Left-hand frame member of a benchtop robot's base, running front to back. x is inward from its outer face, y back from the base's front, z up from the bench.

- Pan below at z 22, deck above at z 129, rear plane y 566. The nose panel reaches back to y 7 at z 65, y 32.5 from z 115.5 to 124.5, and y 33 at z 129.
- Cross bars at y 70, 270, 470: M6 from above at x 23, y ±10, nothing proud.
- Deck M4: x 13, y 45, 210, 375, 545. Pan M4: x 24, y 110, 283, 456. Feet M8: x 28, y 35, 531; 200 N each.
- Side plate M4: y 110, 270, 430 at z 45 and 98. Earth screw M4: y 455, z 75, its 8 mm ring tags on bare metal on the inner face.
- Post: M6 at y 479, 541, z 42, 100; 4 mm dowels at y 510, z 42, 110; 24 mm cable bushes at y 495, 525, z 72. It brings 120 N sideways at z 441.
- A 2 mm tray slides in from the rear, underside z 27, edge x 39; M4 at x 4, z 45, 110.
- 300 a year.

Threads are wanted on the top, bottom and outer side and at the rear end, and a drawer runner along the whole length. An extruded channel, open inward, gives all of that in one section; sawing, drilling and tapping finish it.

Walls are 8 mm. That gives the M8 feet one diameter of thread, and leaves 2 mm on each side of the M4 holes in the web's rear end. The post's 120 N acts about 370 mm above its bolts: 44 N m over rows 58 mm apart is about 770 N, shared by two M6 screws.

The lower flange runs on as a 5 mm high ledge to x 53. A small hook above it leaves a slot of 2.8 mm, so the 2 mm tray slides with 0.8 mm of play and can't lift. The cross bar screws are countersunk, so the deck lies flat. The front end is sawn at 15° to stay behind the sloping nose panel; at z 115.5 the gap is only 0.2 mm, so the cut may fall further back but not forward. The dowel holes are 4.05 mm, a sliding fit. Anodised, but masked bare over a 10 mm circle round the earth screw on the web's inner face, as the coating insulates.

The model, in CadQuery:

```python
"""Left side beam."""

import math
import cadquery as cq

PITCH = {3: 0.5, 4: 0.7, 5: 0.8, 6: 1.0, 8: 1.25}  # ISO 261, coarse
CLEAR = {3: 3.4, 4: 4.5, 5: 5.5, 6: 6.6, 8: 9.0}  # ISO 273, medium
DOWEL_SLIP = 4.05
LEAD_IN = 0.4  # chamfer at the mouth of a fit
BOTH = (-1, 1)
BASE_W = 650
BASE_D = 566
FOOT_H = 20
FEET = [(s * 293, y) for s in BOTH for y in (35, BASE_D - 35)]
DECK_Z = 132
DECK_T = 3
SIDE_T = 4
INNER = BASE_W / 2 - SIDE_T
PAN_T = 2
FLOOR_Z, FRAME_Z = FOOT_H + PAN_T, DECK_Z - DECK_T
CHANNEL_W, CHANNEL_T, CHANNEL_Y, CHANNEL_MITRE = 38, 8, 22, 15  # the frame's side beams
RUNNER_W, RUNNER_SLOT, RUNNER_LIP = 15, 2.8, 4  # the tray slides in them
BAR_YS = (70, 270, 470)
FRAME_SCREWS = [(s * 298, y + k * 10) for s in BOTH for y in BAR_YS for k in BOTH]
DECK_SCREWS = [(s * 308, y) for s in BOTH for y in (45, 210, 375, 545)]
PAN_SCREWS = [(s * 297, y) for s in BOTH for y in (110, 283, 456)]
SIDE_SCREWS = [(y, z) for y in (110, 270, 430) for z in (45, 98)]
FRAME_EARTH = (455, 75)
TRAY_LIFT = 7
TRAY_LOW = FOOT_H + TRAY_LIFT
TRAY_SCREWS = [(s * (INNER - CHANNEL_T / 2), z) for s in BOTH for z in (45, 110)]
POST_Y = 510
POST_BOLTS = [(POST_Y + s * 31, z) for s in BOTH for z in (42, 100)]
POST_DOWELS = [(POST_Y, z) for z in (42, 110)]
POST_WAYS, WAY_D, WAY_Z = (POST_Y - 15, POST_Y + 15), 24, 72  # cable ways into the base


def own(points):
    """The left side's points, from the beam's outer face."""
    return [(x + INNER, y) for x, y in points if x < 0]


def swapped(points):
    return [(b, a) for a, b in points]


top = cq.Workplane("XY", origin=(0, 0, FRAME_Z))
floor = cq.Workplane("XY", origin=(0, 0, FLOOR_Z + CHANNEL_T))
outside = cq.Workplane("ZY")  # local x is up, local y is back
back = cq.Workplane("ZX", origin=(0, BASE_D, 0))  # local x is up

# channel with the tray's runner and lip
lip_z = TRAY_LOW + RUNNER_SLOT
beam = (
    cq.Workplane("XZ")
    .polyline([
        (0, FLOOR_Z),
        (CHANNEL_W + RUNNER_W, FLOOR_Z),
        (CHANNEL_W + RUNNER_W, TRAY_LOW),
        (CHANNEL_W, TRAY_LOW),
        (CHANNEL_W, lip_z),
        (CHANNEL_W + RUNNER_LIP, lip_z),
        (CHANNEL_W + RUNNER_LIP, lip_z + RUNNER_LIP),
        (CHANNEL_W - RUNNER_LIP, lip_z + RUNNER_LIP),
        (CHANNEL_W - RUNNER_LIP, FLOOR_Z + CHANNEL_T),
        (CHANNEL_T, FLOOR_Z + CHANNEL_T),
        (CHANNEL_T, FRAME_Z - CHANNEL_T),
        (CHANNEL_W, FRAME_Z - CHANNEL_T),
        (CHANNEL_W, FRAME_Z),
        (0, FRAME_Z),
    ])
    .close()
    .extrude(-BASE_D)
)

# mitred front end
mitre = math.radians(CHANNEL_MITRE)
run = (FRAME_Z - FLOOR_Z) / 2 * math.tan(mitre)
beam = beam.cut(
    cq.Workplane("YZ")
    .polyline([(0, FLOOR_Z), (CHANNEL_Y - run, FLOOR_Z), (CHANNEL_Y + run, FRAME_Z), (0, FRAME_Z)])
    .close()
    .extrude(CHANNEL_W + RUNNER_W)
)

# flanges
rim = round(1.12 * 6 + 0.04, 1)  # ISO 10642
beam = (
    beam.copyWorkplane(top)
    .pushPoints(own(FRAME_SCREWS)).cskHole(CLEAR[6], 2 * rim, 90, depth=CHANNEL_T)
    .pushPoints(own(DECK_SCREWS)).hole(4, CHANNEL_T)
    .copyWorkplane(floor)
    .pushPoints(own(PAN_SCREWS)).hole(4, CHANNEL_T)
    .pushPoints(own(FEET)).hole(8, CHANNEL_T)
)

# web
for d, points in ((4, SIDE_SCREWS + [FRAME_EARTH]), (6, POST_BOLTS), (WAY_D + 1, [(y, WAY_Z) for y in POST_WAYS])):
    beam = beam.copyWorkplane(outside).pushPoints(swapped(points)).hole(d, CHANNEL_T)
beam = (
    beam.copyWorkplane(outside)
    .pushPoints(swapped(POST_DOWELS))
    .cskHole(DOWEL_SLIP, DOWEL_SLIP + 2 * LEAD_IN, 90, depth=CHANNEL_T)
)

# blind threads in the back end
tray_screws = swapped(own(TRAY_SCREWS))
beam = (
    beam.copyWorkplane(back)
    .pushPoints(tray_screws).hole(4, 10)
    .pushPoints(tray_screws).hole(4 - PITCH[4], 10 + 3 * PITCH[4])
)

result = beam
```
